A palletizing robot stands on a square steel column, and two sockets have to be mounted on the column's front: one for signals and one for the guard switch. Design the box that carries them and covers their cables.

Datum is the centre of a 30 mm cable hole in the column's face. Two M5 threads lie level with it, 80 mm to each side. The column is 220 mm wide with corners rounded at 16 mm; stay within its width. The arm sweeps as low as 56 mm above the datum and the cabinet's roof is 142 mm below.

The signal socket has a 22 mm barrel, reaches 14 mm back from the box's face, and has a 44 mm square flange with four M3 screws at ±17 mm. The guard socket has an M12 thread and a round flange of 15 mm, and reaches 10 mm back. Cables up to 5 mm thick turn from them into the hole. Expect knocks and people pulling plugs, indoors in dry dust. Yearly need: 300.

I make a shallow tray of 2 mm DC01, laser-cut with all its holes and folded on four sides, so its open back goes against the column. The corners stay open, which saves welding.

It is 216 × 80 mm and 50 mm deep. Behind the signal socket that leaves 36 mm for a 5 mm cable to turn. The signal socket sits 18 mm above the datum and the guard socket 20 mm below, so their flanges stay about 8 mm apart and both lie on the flat of the face.

The two screws pass right through the box at ±80 mm. Each runs in a 48 mm sleeve, so tightening it or pulling a plug doesn't dent the face.

At the sides the rims stand over the column's rounded corners and leave slots of 5 to 8 mm. The box is therefore a guard against knocks and does not seal against water.

CAD program (CadQuery, mm):

```python
"""Junction box. The origin lies on the column's face in the middle of the box, 5 mm above the centre of the cable hole; y points up and z out of the column.
COLUMN_TOP and the names that end in _Z are heights above the floor; the cable hole's centre is at 1522."""

import cadquery as cq

COLUMN_W = 220
COLUMN_CORNER = 16
COLUMN_TOP = 1567
BOX_H, BOX_D, BOX_T, BOX_SOCKET_Z, BOX_GUARD_Z, BOX_SCREW_X, BOX_SCREW_Z = 80, 50, 2, 1540, 1502, 80, 1522
SOCKET_SCREWS = [(x, z) for x in (-17, 17) for z in (-17, 17)]
PANEL_HOLE = 22.3
CLEARANCE = {3: 3.4, 5: 5.5}  # thread: diameter of its clearance hole
SOCKET_THREAD = (12, 1)  # of a round connector to IEC 61076-2-101


def channel(width, length, depth, t):
    """A sheet with two edges folded back, length along y; the inner bend radius is t."""
    centered = (True, True, False)
    inside = cq.Workplane().box(width - 2 * t, length, depth - t, centered=centered).edges("|Y and >Z").fillet(t)
    return cq.Workplane().box(width, length, depth, centered=centered).edges("|Y and >Z").fillet(2 * t).cut(inside)


def tray(width, height, depth, t):
    """A sheet whose four edges are folded back: its face lies on z = depth, its rim on z = 0."""
    upright = channel(height, width - 4 * t, depth, t).rotate((0, 0, 0), (0, 0, 1), 90)
    return channel(width, height - 4 * t, depth, t).union(upright)


BOX_SCREWS = [(-BOX_SCREW_X, BOX_SCREW_Z), (BOX_SCREW_X, BOX_SCREW_Z)]
BOX_W, BOX_Z = COLUMN_W - 2 * COLUMN_CORNER + 28, COLUMN_TOP - BOX_H / 2

face = cq.Workplane("XY", origin=(0, -BOX_Z, BOX_D))

result = (
    tray(BOX_W, BOX_H, BOX_D, BOX_T)
    .copyWorkplane(face)
    .pushPoints(BOX_SCREWS)
    .hole(CLEARANCE[5], BOX_T)
    .pushPoints([(0, BOX_SOCKET_Z)])
    .hole(PANEL_HOLE, BOX_T)
    .pushPoints([(x, BOX_SOCKET_Z + z) for x, z in SOCKET_SCREWS])
    .hole(CLEARANCE[3], BOX_T)
    .pushPoints([(0, BOX_GUARD_Z)])
    .hole(SOCKET_THREAD[0] + 0.2, BOX_T)
)
```
